In a folded gear train, one gear takes the drive from a pinion on a neighbouring axis and hands it back to a wheel on that same axis. It spins on a steel output shaft that itself turns more slowly.

Interfaces, in mm, heights from the housing's split plane:
- Shaft 4.0 in diameter, with thrust faces at -0.9 and 5.1.
- Neighbouring axis 11.25 away; all teeth module 0.5, 20 degrees.
- Driving pinion: 12 teeth, shift +0.4, tip diameter 7.4, up to height 3.0. Reduce 8:3.
- Driven wheel: 30 teeth, shift -0.3, tip diameter 16.05, at heights 3.1 to 4.5. Reduce 2:1.

Torque at stall is 3.6 mN m on the driving pinion. Speed reaches about 720 rpm, greased. Bearing play of 0.2 must not bring the teeth out of mesh. Yearly need: 4,000.

The ratios fix 32 teeth on the wheel and 15 on the pinion. I mould both in one piece of acetal, with both sets of teeth in one mould half so that they share an axis.

The wheel runs from -0.75 to 1.6 and the pinion on to 4.95. That is 5.7 mm between faces 6.0 mm apart, or 0.3 mm of end play. The bore is 4.2 mm on the 4.0 mm shaft.

Because of that play the teeth are long: the wheel's addendum is 1.3 modules. The pinion is shifted by +0.3, which thickens its roots and offsets the driven wheel's -0.3, so the pair meshes at exactly 11.25 mm. The wall between the pinion's root and the bore is 1.0 mm.

At stall the pinion carries 3.6 x 8/3 / 3.75 = 2.6 N. At the tips, 4.45 mm from the axis, that is 9.6 / 4.45 = 2.2 N. The long teeth stand 1.35 mm high on roots 0.80 mm thick, so one tooth alone, on 1.4 mm of shared face, bends at 6 x 2.2 x 1.35 / (1.4 x 0.80²) = 20 MPa. That is a third of acetal's yield strength of about 60 MPa.

The model, in CadQuery:

```python
"""First compound gear. Spins on the output core."""

import math
import cadquery as cq

THRUST_Z = 7.1
MODULE, PRESSURE_ANGLE, BACKLASH = 0.5, 20, 0.04
FIRST_WHEEL = (32, 0.15, 1.3, 1.4)
FIRST_PINION = (15, 0.3, 1.1, 1.6)
GEAR_PLAY = 0.2
LEAD_IN = 0.25
CORE_D = 4.0
FIRST_GEAR_Z = (-0.75, 1.6, 4.95)


def polar(r, degrees):
    return (r * math.cos(math.radians(degrees)), r * math.sin(math.radians(degrees)))


def section(*points):
    """A half section (radius, height), to be revolved about z."""
    return cq.Workplane("XZ").polyline(points).close()


def teeth(gear, z, turned=0.0):
    """Involute spur teeth at height z; one tooth points along +x, or is turned by that share of a pitch."""
    count, shift, addendum, dedendum = gear
    alpha, pitch_r = math.radians(PRESSURE_ANGLE), MODULE * count / 2
    base_r, tip_r, root_r = pitch_r * math.cos(alpha), pitch_r + MODULE * (addendum + shift), pitch_r - MODULE * (dedendum - shift)
    thickness = MODULE * (math.pi / 2 + 2 * shift * math.tan(alpha)) - BACKLASH
    start_r = max(base_r, root_r)
    middle_r = (start_r + tip_r) / 2

    def flank(r, side, middle):
        roll = math.acos(min(1, base_r / r))
        return polar(r, middle + side * math.degrees(thickness / 2 / pitch_r + math.tan(alpha) - alpha - math.tan(roll) + roll))

    outline = cq.Workplane("XY", origin=(0, 0, z)).moveTo(*flank(root_r, -1, turned * 360 / count))
    for k in range(count):
        middle = (k + turned) * 360 / count
        if root_r < start_r:
            outline = outline.lineTo(*flank(start_r, -1, middle))
        outline = (
            outline.threePointArc(flank(middle_r, -1, middle), flank(tip_r, -1, middle))
            .lineTo(*flank(tip_r, 1, middle))
            .threePointArc(flank(middle_r, 1, middle), flank(start_r, 1, middle))
        )
        if root_r < start_r:
            outline = outline.lineTo(*flank(root_r, 1, middle))
        outline = outline.lineTo(*flank(root_r, -1, middle + 360 / count))
    return outline.close()


def gear_bore(d, foot):
    """A half section of a bore through a gear, with a lead-in at its foot."""
    return section((0, foot), (d / 2 + LEAD_IN, foot), (d / 2, foot + LEAD_IN), (d / 2, THRUST_Z), (0, THRUST_Z))


low, middle, top = FIRST_GEAR_Z
wheel = teeth(FIRST_WHEEL, low, 0.5).extrude(middle - low)
pinion = teeth(FIRST_PINION, middle).extrude(top - middle)
bore = gear_bore(CORE_D + GEAR_PLAY, low).revolve(360, (0, 0, 0), (0, 1, 0))

result = wheel.union(pinion).cut(bore)
```
